Front and rear halves of a moulded plastic arch are pulled together at the crown over this piece, by one M4 x 12 button-head screw at each end. The screw heads seat 82 mm apart, each on 3 mm of plastic, and the bosses that locate the piece are 12 mm across, with 66 mm between their faces. Between them hangs a plastic socket, which sprung plungers press down with up to 55 N on each of the two pieces. Damp reaches the inside of the arch. The shop needs 3,000 a year.

This is a spacer and a nut in one: each screw clamps only 3 mm of plastic against its end, so that the hollow halves aren't drawn in. The heads sit 82 mm apart on two 3 mm seats, which makes the rod 76 mm long.

At 8 mm in diameter it leaves 2 mm of plastic round it in each boss, and 2 mm of steel round an M4 thread. Bending is small: 55 x 66 / 4 = 908 N·mm on a section modulus of 50 mm³ gives 18 MPa.

Stainless 303 resists the damp and cuts cleanly, which matters with two tapped holes in each rod. The threads are 12 mm deep; a screw reaches 9 mm in, so it never bottoms. The ends have 0.5 mm chamfers to find their bosses.

The part in CadQuery (millimetres):

```python
"""Crown rod."""

import cadquery as cq

PITCH = {2: 0.4, 3: 0.5, 4: 0.7, 5: 0.8, 12: 1.75}
ROD_D, ROD_TAP = 8, 12  # tie rods between the shells, tapped M4
CROWN_ROD_L = 76


def tapped(mouth, way, d, depth):
    """A blind tapped hole at its major diameter, with the tap drill's end below it."""
    core, bottom = d - PITCH[d], depth + 3 * PITCH[d]
    hole = turned([(0, 0), (d, 0), (d, depth), (core, depth), (core, bottom), (0, bottom + 0.3 * core)])
    return hole.val().moved(cq.Plane(origin=mouth, normal=way).location)


def turned(profile):
    """A piece revolved about z from (diameter, z) corners."""
    return (
        cq.Workplane("XZ")
        .polyline([(d / 2, z) for d, z in profile])
        .close()
        .revolve(360, (0, 0), (0, 1))
    )


length = CROWN_ROD_L

rod = cq.Workplane("XY").circle(ROD_D / 2).extrude(length / 2, both=True)
rod = rod.faces("|Z").edges().chamfer(0.5)
for way in (1, -1):
    rod = rod.cut(tapped((0, 0, way * length / 2), (0, 0, -way), 4, ROD_TAP))

result = rod
```
